Two 5 mm thick arms of a quadcopter meet on its centre line, and this part holds their roots down onto a 2.5 mm floor plate. From the aircraft's centre, M3 screws come up through floor and arms at (±10.5, 34), where they run on into 5.5 mm posts standing on this part, and at (±19.5, 25.5), where they need a thread that stays put when an arm is changed. Each arm lifts with 25 N at 112 mm from the centre line, and two 4 mm battery leads cross within 6.5 mm of that line, only 1.6 mm above the arms at y 27 and 3.6 mm above them at y 33; 40,000 are needed a year.

With the floor plate, this piece takes the arms' bending as a couple. At 2.5 mm thick the two mid-planes lie 7.5 mm apart, so 25 x 112 / 7.5 = 373 N runs through it.

The battery leads decide the shape. A plain 2.5 mm plate would foul them at y 27, so the inner edge is cut back to y 32 in the middle. That leaves a bridge 6.5 mm wide. With the force in line with the outer screws, 9.75 mm off the bridge's middle, it sees about 230 MPa. Aluminium 7075-T6 yields at roughly twice that; a soft sheet alloy would not do.

The inner holes are 3.2 mm and clear the screws. The outer ones are 4.2 mm, for knurled M3 nuts pressed in from above, so nobody has to hold a nut. The plate is blanked and anodised, and its outline is symmetrical about the centre line.

CAD program (CadQuery, mm):

```python
"""Arm clamp."""

import cadquery as cq

SIDES = (1, -1)
PLATE_T = 2.5
M3_HOLE = 3.2
MID_POST = (10.5, 34)
ARM_BOLT = (19.5, 25.5)
CLAMP_EDGE = [(4.5, 32, 3), (15, 21.5, 3), (24.5, 20.5, 4.5), (24.5, 28, 4), (17, 38.5, 4)]  # cut back in the middle for the battery leads
PRESS_NUT = (5.6, 1.5, 4.2, 1.5)  # M3 broaching nut: body diameter and height, hole, length of the knurled shank


def rounded_plate(corners, thickness):
    """A plate through corners (x, y, radius)."""
    plate = cq.Workplane("XY").polyline([c[:2] for c in corners]).close().extrude(thickness)
    for x, y, radius in corners:
        corner = cq.selectors.NearestToPointSelector((x, y, thickness / 2))
        plate = plate.edges("|Z").edges(corner).fillet(radius)
    return plate


def whole(half):
    """The corners of both halves of an outline."""
    return [*half, *[(-c[0], *c[1:]) for c in reversed(half)]]


def pair(point):
    return [(s * point[0], point[1]) for s in SIDES]


clamp = (
    rounded_plate(whole(CLAMP_EDGE), PLATE_T)
    .faces(">Z").workplane(origin=(0, 0, 0))
    .pushPoints(pair(MID_POST))
    .hole(M3_HOLE)
    .faces(">Z").workplane(origin=(0, 0, 0))
    .pushPoints(pair(ARM_BOLT))
    .hole(PRESS_NUT[2])
)

result = clamp
```
